The last segment of a robot thumb needs a rigid body behind its soft pad. Take the end hinge as origin, with Z along the thumb and -Y on the gripping side. The body fits over a steel block 15.1 mm wide, from Z 4 to 7, whose back face is at Y 6.3 with an M1.6 thread at Z 5.5. When the thumb is straight, an 8 mm motor centred on Y 3.8 reaches Z 1.8 and its 6.4 mm cap, which has a 0.3 mm chamfer, Z 3.3. The joint bends 75°. A silicone pad 17 mm wide and a 0.3 mm touch film, 9 mm wide, are bonded on; both lean 14° backward from the thumb's line. The film's leads pass the block at X 3.05, Y -1.3. The pad takes 10 N about 19 mm from the hinge. Dry rooms, 200 thumbs a year.

I mill the body from 6061 and anodise it: one piece forms the nail, the shelf under the pad and the core behind the film. The core is 9 mm wide, and its top edge has a 3 mm radius so that the film can run on over the round end. If its sides met both the shelf and the nail's front at sharp edges, no cutter could reach the inner corners. So a 1 mm radius joins its sides to the shelf, and a flat 2 mm cutter with a reach of 10 mm can mill round the core from the front. I ask the pad's designer for the same 1 mm radius on the two pad edges that lie there.

A stepped room inside clears the motor by 0.3 mm at the back and its cap by the same. Above that it closes round the steel block with 0.05 mm on each side. The gaps at the motor and cap hold only with the thumb straight. With the room's first step at Z 2.2, the cap's corner would pass the step's edge, at Y 7.3, with only 0.01 mm to spare at about 6° of bend, so the two could rub or jam. That step is therefore at Z 2.8, which leaves 0.2 mm there, and 0.7 mm of metal between the step and the sink for the screw's head.

One countersunk M1.6 screw from behind holds the body. The 10 N load acts 15 mm above the block's lower edge and the screw 1.5 mm above it, so the screw pulls about 100 N, or 79 MPa. Its head is sunk into the nail.

The sides, 0.9 mm thick beside the block, run down in round ears over the hinge. A small slot leads the film's wires inside. A fine seam line is engraved beside the nail.

The part in FreeCAD (millimetres):

```python
"""Thumb tip."""

import math
import FreeCAD as App
import Part
from FreeCAD import Vector

FILM_T = 0.3
TIP_L = 24
HALF = 8.5
BACK = 9
BACK_R = 3
ROOM_X = 7.6
ROOM_BACK = 8.1
ROOM_R = 2
SEAT_Y = 2.3
NAIL_Y = 3.3
SHELF_Z = 8.3
KNUCKLE_DECK = (4, 7)
KNUCKLE_BACK = 6.3
PAD_R = 6
NAIL_SLOPE = 10.5
CORE_HALF = 4.5
CORE_FACE = -1.4
CORE_TOP = 21.5
CORE_R = 3
FOOT_R = 1  # between the core's sides and the shelf, for a 2 mm cutter from the front; the pad's edges must match it
TIP_WAY = (3.05, -1.3)
TIP_ROOM = [(ROOM_BACK, 2.8), (7.3, 3.6), (KNUCKLE_BACK, KNUCKLE_DECK[1])]  # back and top of the room for the motor, its brush cap and the knuckle; the cap's corner swings through the first
SEAM_DEPTH, SEAM_IN = 0.25, 3.4  # the engraved line beside the nail: its depth, and its distance from the nail's back
TIP_LEAN = 14
TIP_RISE = 3
X, Y, Z = Vector(1, 0, 0), Vector(0, 1, 0), Vector(0, 0, 1)


def outline(points):
    """A polygon; a third number rounds that corner."""
    corners = []
    for i, (u, v, *radius) in enumerate(points):
        corner = Vector(u, v, 0)
        if radius and radius[0]:
            r = radius[0]
            before = (Vector(*points[i - 1][:2]) - corner).normalize()
            after = (Vector(*points[(i + 1) % len(points)][:2]) - corner).normalize()
            half = before.getAngle(after) / 2
            inward = (before + after).normalize()
            reach = r / math.tan(half)
            corners.append([corner + before * reach, corner + inward * (r / math.sin(half) - r), corner + after * reach])
        else:
            corners.append([corner])
    edges = []
    for i, corner in enumerate(corners):
        if len(corner) == 3:
            edges.append(Part.Arc(*corner).toShape())
        edges.append(Part.LineSegment(corner[-1], corners[(i + 1) % len(corners)][0]).toShape())
    return Part.Face(Part.Wire(edges))


def box(u, v, radius=0):
    return outline([(u[0], v[0], radius), (u[1], v[0], radius), (u[1], v[1], radius), (u[0], v[1], radius)])


def slot(u, v, width):
    """An upright slot at u; v holds the centres of its round ends."""
    r = width / 2
    return Part.Face(Part.Wire([
        Part.LineSegment(Vector(u + r, v[0], 0), Vector(u + r, v[1], 0)).toShape(),
        Part.Arc(Vector(u + r, v[1], 0), Vector(u, v[1] + r, 0), Vector(u - r, v[1], 0)).toShape(),
        Part.LineSegment(Vector(u - r, v[1], 0), Vector(u - r, v[0], 0)).toShape(),
        Part.Arc(Vector(u - r, v[0], 0), Vector(u, v[0] - r, 0), Vector(u + r, v[0], 0)).toShape(),
    ]))


def both(half):
    return -half, half


def extrude_x(face, span):
    """A side view (y, z), extruded over a span of x."""
    solid = face.extrude(Z * (span[1] - span[0]))
    solid.Placement = App.Placement(X * span[0], App.Rotation(Vector(1, 1, 1), 120))
    return solid


def extrude_y(face, span):
    """A front view (x, z), extruded over a span of y."""
    solid = face.extrude(Z * (span[1] - span[0]))
    solid.Placement = App.Placement(Y * span[1], App.Rotation(X, 90))
    return solid


def extrude_z(face, span):
    """A plan (x, y), extruded over a span of z."""
    return face.translated(Z * span[0]).extrude(Z * (span[1] - span[0]))


def cross_hole(at, d):
    return Part.makeCylinder(d / 2, 4 * HALF, Vector(-2 * HALF, *at), X)


OIL_HOLES = [(0.5, 2), (2.2, 1.2), (0.1, -0.6), (-2.3, 5), (5, -2.9)]


def lozenge(y, radius, slope):
    """A round-ended slab of a finger's width whose face leans in toward the tip and is rounded all about."""
    slab = extrude_y(slot(0, (radius - 50 + HALF, radius - HALF), 2 * HALF), (radius - 22, radius))
    slab = slab.makeFillet(radius, [e for e in slab.Edges if e.CenterOfMass.y > radius - 0.01])
    return slab.transformed(App.Placement(Vector(0, y, TIP_L - radius), App.Rotation(X, slope)).toMatrix())


def tip_head(slope):
    """The nail, the shelf under the pad and the core that backs the tactile film."""
    head = lozenge(NAIL_Y, BACK_R, slope)
    head = head.common(extrude_z(outline([(-HALF, CORE_FACE - PAD_R, PAD_R), (HALF, CORE_FACE - PAD_R, PAD_R), (HALF, 15), (-HALF, 15)]), both(30)))
    head = head.cut(extrude_x(box((-15, SEAT_Y), (SHELF_Z, 30)), both(2 * HALF)))
    foot = [(CORE_HALF, SHELF_Z + 2 * FOOT_R), (CORE_HALF, SHELF_Z, FOOT_R), (CORE_HALF + 2 * FOOT_R, SHELF_Z), (CORE_HALF + 2 * FOOT_R, SHELF_Z - FOOT_R)]
    foot = extrude_y(outline(foot + [(-p[0], *p[1:]) for p in reversed(foot)]), (CORE_FACE, SEAT_Y))
    return head.fuse(tip_core()).fuse(foot).removeSplitter()


def tip_core():
    """Its face runs up and over its round end, so that the film lies under the pad's tip as well as its flat."""
    end = CORE_TOP + FILM_T + 0.2
    side = extrude_x(outline([(CORE_FACE, SHELF_Z), (SEAT_Y, SHELF_Z), (SEAT_Y, CORE_TOP), (CORE_FACE, CORE_TOP, CORE_R)]), both(CORE_HALF))
    front = extrude_y(outline([(-CORE_HALF, 0), (CORE_HALF, 0), (CORE_HALF, end, CORE_R), (-CORE_HALF, end, CORE_R)]), both(BACK))
    return side.common(front)


THUMB_HEAD = App.Placement(Z * TIP_RISE, App.Rotation(X, -TIP_LEAN))
TIP_SCREW_SEAT = 7.8
TIP_SINK = (TIP_SCREW_SEAT + 0.45, sum(KNUCKLE_DECK) / 2)


def nail_seam(side):
    """The V groove engraved beside the nail; side is +1 or -1, as X."""
    nail = THUMB_HEAD * App.Placement(Vector(side * HALF, NAIL_Y, TIP_L - BACK_R), App.Rotation(X, NAIL_SLOPE))
    y = BACK_R - SEAM_IN
    section = outline([(SEAM_DEPTH, y), (0, y + SEAM_DEPTH), (-SEAM_DEPTH, y), (0, y - SEAM_DEPTH)])
    return extrude_z(section, (-29, -2)).transformed(nail.toMatrix())


tip = tip_head(NAIL_SLOPE).transformed(THUMB_HEAD.toMatrix())
tip = tip.common(extrude_x(outline([(15, -4.3), (-4.9, -4.9, 4.6), (-4.9, 3.5, 2), (-8, 7.5), (-8, 30), (15, 30)]), both(2 * HALF)))
for back, top in TIP_ROOM:
    tip = tip.cut(extrude_z(box(both(ROOM_X), (-15, back), ROOM_R), (-8, top)))
for at in OIL_HOLES:
    tip = tip.cut(cross_hole(at, 1.2))
for side in (-1, 1):
    tip = tip.cut(nail_seam(side))
film_foot = THUMB_HEAD.multVec(Vector(*TIP_WAY, SHELF_Z))
tip = tip.cut(extrude_z(slot(TIP_WAY[0], (TIP_WAY[1] - 0.2, film_foot.y), 1.8), (KNUCKLE_DECK[1] - 1, film_foot.z + 0.8)))

# the screw's hole, its countersink and the way in for its head
sink = Vector(0, *TIP_SINK)
tip = tip.cut(Part.makeCylinder(1.8 / 2, 2.5, sink, -Y))
tip = tip.cut(Part.makeCone(4 / 2, 1.8 / 2, (4 - 1.8) / 2, sink, -Y))
tip = tip.cut(Part.makeCylinder(4.1 / 2, 4, sink, Y))

result = tip.removeSplitter()
Part.show(result)
```
